The motor of a foam pusher plane needs a firm wall in the tail. This wall is glued into a slot that is open at the top, and carries the motor's cross mount on its rear face.

Datum is the thrust axis. The mount is 3 mm thick and has four M3 holes at 21 mm radius, at 45° to the vertical. Its M3 × 8 screws go into steel tee nuts pressed in from the front: 4 mm barrel, 2.9 mm long, 9 mm flange 0.8 mm thick, four prongs. Three motor leads pass 12.5 mm above the axis, side by side; their plugs are 4.7 mm thick and go through singly. Cooling air from the body must reach the motor.

The tail has room for 25 mm above the axis, where the canopy slides back over the wall as it is opened, and 27 mm below, 38 mm to each side at the top and 26 mm at the bottom. Thrust is 9.5 N, motor torque 0.26 N·m. We build 5,000 a year.

Thrust and torque are modest; the wall's real job is to spread them into foam. The torque puts only 0.26 / 0.021 / 4 = 3 N on each screw. Plywood is light, glues well and holds tee nuts, and the laser cuts all the openings in one pass.

The outline narrows from 68 mm at the top to 46 mm at the bottom over 48 mm, so it drops easily into its open slot, where glue fills the small gaps at its sides.

I take 4 mm of thickness. Mount, wall and nut flange add up to 7.8 mm, so an 8 mm screw fills its nut. Each nut has a 4.2 mm hole with four slits for its prongs, which keeps them from splitting the wood.

A slot of 15 × 7 mm lets the leads through, plugs included. Three 9 mm holes, at both sides and below, give the air about 190 mm². There is also a 10 mm hole on the axis.

CAD program (FreeCAD, mm):

```python
"""Bulkhead."""

import math
import FreeCAD as App
import Part
from FreeCAD import Vector

TEE_NUT_FLANGE = 9
TEE_NUT_T = 0.8
TEE_NUT_DRILL = 4.2
PHASE_R = 12.5
CROSS_R = 21
CROSS_HOLES = [(CROSS_R * math.cos(math.radians(a)), CROSS_R * math.sin(math.radians(a))) for a in (45, 135, 225, 315)]
BULKHEAD_T, BULKHEAD_BORE, BULKHEAD_VENT = 4, 10, 9
BULKHEAD = [(34, -24), (23, 24), (-23, 24), (-34, -24)]  # in the motor's frame, whose y points down


def tee_nut_seat():
    """A hole with four slits, so that the prongs don't split the thin plywood."""
    length, width = TEE_NUT_FLANGE - 0.2, TEE_NUT_T + 0.2
    hole = Part.makeCylinder(TEE_NUT_DRILL / 2, BULKHEAD_T)
    slit_x = Part.makeBox(length, width, BULKHEAD_T, Vector(-length / 2, -width / 2, 0))
    slit_y = Part.makeBox(width, length, BULKHEAD_T, Vector(-width / 2, -length / 2, 0))
    return hole.multiFuse([slit_x, slit_y]).removeSplitter()


def slot(x, y, length, width):
    r = width / 2
    c = length / 2 - r
    a, b = Vector(x - c, y - r, 0), Vector(x + c, y - r, 0)
    d, e = Vector(x + c, y + r, 0), Vector(x - c, y + r, 0)
    wire = Part.Wire([
        Part.LineSegment(a, b).toShape(),
        Part.Arc(b, Vector(x + c + r, y, 0), d).toShape(),
        Part.LineSegment(d, e).toShape(),
        Part.Arc(e, Vector(x - c - r, y, 0), a).toShape(),
    ])
    return Part.Face(wire).extrude(Vector(0, 0, BULKHEAD_T))


seat = tee_nut_seat()
outline = Part.makePolygon([Vector(x, y, 0) for x, y in BULKHEAD + BULKHEAD[:1]])
bulkhead = Part.Face(outline).extrude(Vector(0, 0, BULKHEAD_T))
bulkhead = bulkhead.makeFillet(2, [e for e in bulkhead.Edges if e.BoundBox.ZLength > BULKHEAD_T / 2])

cuts = [Part.makeCylinder(BULKHEAD_BORE / 2, BULKHEAD_T)]
for x, y in CROSS_HOLES:
    cuts.append(seat.translated(Vector(x, y, 0)))
for x, y in ((PHASE_R + 3, 0), (-PHASE_R - 3, 0), (0, PHASE_R + 2)):  # cooling air
    cuts.append(Part.makeCylinder(BULKHEAD_VENT / 2, BULKHEAD_T, Vector(x, y, 0)))
cuts.append(slot(0, -PHASE_R - 0.5, 15, 7))  # phase leads
bulkhead = bulkhead.cut(cuts)

result = bulkhead
Part.show(result)
```
